Two suction-pad hoses and two supply tubes meet at each side corner of a glass lifter. Design the part that joins all four.

It sits on top of a 60 mm wide steel tube, held by two M4 x 35 screws with 1 mm washers into tapped holes on the tube's centreline, 13 mm apart. Take the inner hole as zero, positive outward.

Two quick couplings, G1/8 and 16 mm across, face outward from a plane at 43 mm. Two push-in fittings, G1/8, face inward from a plane at -7 mm. All four axes are 18 mm above the tube and 15 mm either side of its centreline. Threads on the fittings are up to 6.5 mm long.

The housing's cover is 41 mm above the tube. The inside works at 72 kPa below atmosphere and must not leak. Volume is 200 a year.

Four ports in two opposite faces need a solid block with drilled passages. At 200 a year I saw it from 6061 aluminium flat bar and drill it in a jig; a casting would need tooling and could be porous.

The block is 50 mm long, to span the two planes, 56 mm wide and 30 mm high. The M4 x 35 screws pass through 30 mm and a washer, which leaves 4 mm for the tube's wall.

Each port is drilled 8.8 mm and tapped G1/8, 8 mm deep, more than the fittings' 6.5 mm. A cross gallery, 15 mm behind the outer face, links them. It enters from one side only and stops at the far port, so a single plug closes it.

The two 4.5 mm screw holes run down the middle between the ports. About 8 mm of metal separates them from every passage, so they cannot leak into the vacuum. Bare aluminium is enough under cover.

CAD program (CadQuery, mm):

```python
"""Twin manifold. X runs outward along the tube: the inner screw hole, the brief's zero, is at x = 326, and the tube's top at z = 60."""

import cadquery as cq

TAP_DRILL = {3: 2.5, 4: 3.3, 5: 4.2, 8: 6.8, 10: 8.5, 9.73: 8.8, 13.16: 11.8}
G18 = 9.73
CLEAR = {3: 3.4, 4: 4.5, 5: 5.5, 8: 9}
TUBE = 60
BLOCK_FROM, BLOCK_TO, BLOCK_W, BLOCK_H = 319, 369, 56, 30
PORT_H, PORT_SPREAD, PORT_DEPTH = 78, 15, 8
BLOCK_SCREWS, GALLERY_AT = (326, 339), 354
DOWN = (0, 0, -1)


def lathed(profile):
    """A profile of (diameter, z) revolved about Z."""
    return cq.Workplane("XZ").polyline([(d / 2, z) for d, z in profile]).close().revolve(360, (0, 0), (0, 1))


def drilled(at, along, d, depth, tap=0, tap_depth=0):
    """The tool for a drilled or tapped hole, with its 118 degree point."""
    mouth = [(tap, 0), (tap, tap_depth), (d, tap_depth)] if tap else [(d, 0)]
    tool = lathed([(0, 0), *mouth, (d, depth), (0, depth + 0.3 * d)])
    return tool.val().moved(cq.Location(cq.Plane(origin=at, normal=along)))


def tapped(at, along, size, depth, thread):
    return drilled(at, along, TAP_DRILL[size], depth, size, thread)


def drill(body, holes):
    """Cuts drilled and tapped holes into the body."""
    for hole in holes:
        body = body.cut(cq.Workplane(obj=hole))
    return body


BLOCK_TOP = TUBE + BLOCK_H


def corner_block_holes(outlets):
    """Two ports for the supply tubes inside, the couplings' ports outside, and a plugged gallery across them."""
    inward, outward = GALLERY_AT - BLOCK_FROM + 4, BLOCK_TO - GALLERY_AT + 4
    return [tapped((GALLERY_AT, BLOCK_W / 2, PORT_H), (0, -1, 0), G18, BLOCK_W / 2 + PORT_SPREAD, PORT_DEPTH + 2),
            *[tapped((BLOCK_FROM, y, PORT_H), (1, 0, 0), G18, inward, PORT_DEPTH) for y in (-PORT_SPREAD, PORT_SPREAD)],
            *[tapped((BLOCK_TO, y, PORT_H), (-1, 0, 0), G18, outward, PORT_DEPTH) for y in outlets],
            *[drilled((x, 0, BLOCK_TOP), DOWN, CLEAR[4], BLOCK_H + 2) for x in BLOCK_SCREWS]]


TWIN_HOLES = corner_block_holes((-PORT_SPREAD, PORT_SPREAD))

block = (
    cq.Workplane("XY", origin=((BLOCK_FROM + BLOCK_TO) / 2, 0, TUBE))
    .box(BLOCK_TO - BLOCK_FROM, BLOCK_W, BLOCK_H, centered=(True, True, False))
)

result = drill(block, TWIN_HOLES)
```
